Job: stiffen the ledge on which one side of a cart's battery hatch rests. The ledge is a 10 mm plate, 38 mm wide, welded under the 6 mm deck. It runs between two cross beams whose faces are 422 mm apart.

Take the middle of the ledge's underside as datum. A load on the hatch brings 9.8 kN down onto the ledge, most of it at the middle.

The batteries stand right below, and their valve caps reach to 42 mm under the datum. When they charge, gas gathers under the hatch. It has to get out sideways past this part, as high up as possible, through at least 11 cm². Some acid mist is possible; the frame is painted. 120 a year.

Strength wants depth, the valve caps limit it, and the gas wants a way through the top. I answer with a 10 mm S235 plate on edge, 36 mm deep, laser-cut and welded under the ledge. It clears the caps by 6 mm.

Three notches, each 50 mm long and 10 deep, open the upper edge against the ledge, where the gas collects. Together they pass 14.7 cm². They lie 120 mm apart, with 70 mm of full plate between them for the welds.

At the middle notch the beam is down to 26 mm, but it still works with ledge and deck. With all of the load at mid-span, the moment is 4.9 kN x 211 mm = 1,035 N m. With a 24 mm strip of deck the joined section has about 5.5 cm³, which gives about 188 MPa, against a yield of 235. The notches have 5 mm inner corners, so no sharp corner starts a crack.

CAD program (CadQuery, mm):

```python
"""Hatch beam, drawn lying flat: X runs along the ledge, Y points up with 0 at the ledge's underside, Z points away from the hatch.
The face at Z = 0 stands 2 mm outside the middle of the ledge's width."""

import cadquery as cq

CROSS_Y, CROSS_T = 215, 8
WELL_Y = CROSS_Y - CROSS_T / 2
LEDGE_T = 10
HATCH_BEAM_H = 36
GAS_NOTCH = (50, 10)
GAS_NOTCH_PITCH = 120

notches = (
    cq.Workplane("XY")
    .rarray(GAS_NOTCH_PITCH, 1, 3, 1)
    .rect(GAS_NOTCH[0], 2 * GAS_NOTCH[1])
    .extrude(LEDGE_T)
    .edges("|Z")
    .fillet(5)
)

beam = (
    cq.Workplane("XY", origin=(0, -HATCH_BEAM_H, 0))
    .box(2 * WELL_Y, HATCH_BEAM_H, LEDGE_T, centered=(True, False, False))
    .cut(notches)
)

result = beam
```
